The grinding wheel of a wafer grinder turns on an air bearing at 7000 rpm. This housing holds the bearing in the machine's head. Datum: spindle axis, z 0 on top of the head's ring.
- Head: bore 165 mm, z −130 to 0; six M8 threads on a 192 mm circle. A 24 mm hole in front, at z −65, admits the air fitting, G1/8.
- Bronze sleeve: 134 mm across, z −165 to −5, with an air recess round its middle; 0.6 MPa.
- Thrust discs, 130 mm across, turn at both ends of the sleeve, the upper one up to z 11.
- Nose cover: at z −175, three M5 screws on 152 mm.
- Motor: flange 215 mm across at z 20, pilot 133.95 mm and 4 mm long, true with the bearing. It is attached on the bench by two M6 screws on 192 mm.
- A splash skirt bored 165.2 mm slides on the part below the head.
- Load: 450 N upward, 98.5 mm off the axis. Water and slurry below.
- Yearly need: 240.

Head, bearing and motor all have to share one axis. I give the housing a single plain bore of 134 mm from end to end. It takes the sleeve, leaves 2 mm round the thrust discs and centres the motor's pilot. Bore and outside are ground in one holding, so the bearing is as true to the outside as the grinding allows. In the head it can lie 0.025 mm off the axis, half the play of the fit, which does no harm to a wheel whose segments are 3 mm wide.

It is turned from 304 stainless, which stands the slurry and expands nearly like the bronze, so the shrunk-in sleeve stays tight as it warms.

The outside is 164.95 mm, a 0.05 mm slip fit in the head, and stays smooth down to the nose so that the skirt can slide. That leaves a wall of 15.5 mm, enough for the nose cover's M5 threads and the G1/8 air port.

A flange 215 mm across and 20 mm thick rests on the head. The motor's M8 screws pass through it into the head, and two M6 threads between them hold motor and housing together on the bench.

The part in CadQuery (millimetres):

```python
"""Spindle housing. Here z 0 is the grinding wheel's lower edge, 255 below the brief's datum on top of the head's ring."""

import math
import cadquery as cq

SLIP = 0.05  # play of a pilot
EDGE = 0.5  # broken edges
LEAD = 1.5  # lead-ins
RELIEF = (4, 0.6)  # width and depth of a relief for the grinding wheel
CLEAR = {8: 9}  # clearance holes
COARSE = {5: 0.8, 6: 1}
DRILL_POINT = 118
G18 = 9.73  # pipe threads, ISO 228
SPOT_FACE = (18, 1.5)  # diameter, depth
END_SCREWS = (3, 30)  # count, first angle
SPINDLE_D = 165
SPINDLE_Z = (80, 275)
SPINDLE_SLEEVE_D = 134
FLANGE_D = 215
FLANGE_PCD = 192
CAP_PCD = 152
FLANGE_SCREWS = 6
HEAD_RING = (125, 255)  # underside and top of the head's ring


def mid(limits):
    return sum(limits) / 2


def polar(radius, angle):
    return (radius * math.cos(math.radians(angle)), radius * math.sin(math.radians(angle)))


def circle(pcd, count, z, start=0):
    """Points on a bolt circle."""
    return [(*polar(pcd / 2, start + 360 * k / count), z) for k in range(count)]


def point_length(d):
    return d / 2 / math.tan(math.radians(DRILL_POINT / 2))


def tap(body, size, depth, places, way):
    """A blind thread, drilled three pitches deeper."""
    core = size - COARSE[size]
    drilled = depth + 3 * COARSE[size]
    profile = [
        (0, 0),
        (size / 2, 0),
        (size / 2, depth),
        (core / 2, depth),
        (core / 2, drilled),
        (0, drilled + point_length(core)),
    ]
    tool = (
        cq.Workplane("XZ")
        .polyline([(r, way * z) for r, z in profile])
        .close()
        .revolve(360, (0, 0, 0), (0, 1, 0))
    )
    for place in places:
        body = body.cut(tool.translate(place))
    return body


low, top = SPINDLE_Z
bore = SPINDLE_SLEEVE_D / 2
pilot = (SPINDLE_D - SLIP) / 2
rim = FLANGE_D / 2
shoulder = HEAD_RING[1]
wide, deep = RELIEF
ease = 0.4  # the relief's corners are eased against cracks

body = (
    cq.Workplane("XZ")
    .polyline(
        [
            (bore, low + EDGE),
            (bore + EDGE, low),
            (pilot - LEAD, low),
            (pilot, low + LEAD),
            (pilot, shoulder - wide),
            (pilot - deep + ease, shoulder - wide),
            (pilot - deep, shoulder - wide + ease),
            (pilot - deep, shoulder - ease),
            (pilot - deep + ease, shoulder),
            (rim - EDGE, shoulder),
            (rim, shoulder + EDGE),
            (rim, top - EDGE),
            (rim - EDGE, top),
            (bore + 1, top),
            (bore, top - 1),
        ]
    )
    .close()
    .revolve(360, (0, 0, 0), (0, 1, 0))
)

flange_holes = (
    cq.Workplane("XY", origin=(0, 0, shoulder))
    .polarArray(FLANGE_PCD / 2, 0, 360, FLANGE_SCREWS)
    .circle(CLEAR[8] / 2)
    .extrude(top - shoulder)
)
body = body.cut(flange_holes)
body = tap(body, 6, 11, circle(FLANGE_PCD, 2, top, 30), -1)
body = tap(body, 5, 12, circle(CAP_PCD, END_SCREWS[0], low, END_SCREWS[1]), 1)

# bearing air
port = cq.Workplane("XZ", origin=(0, -SPINDLE_D / 2, mid(HEAD_RING)))
wall = (SPINDLE_D - SPINDLE_SLEEVE_D) / 2
body = body.cut(port.circle(SPOT_FACE[0] / 2).extrude(-SPOT_FACE[1]))
body = body.cut(port.circle(G18 / 2).extrude(-(wall + 1)))

result = body
```
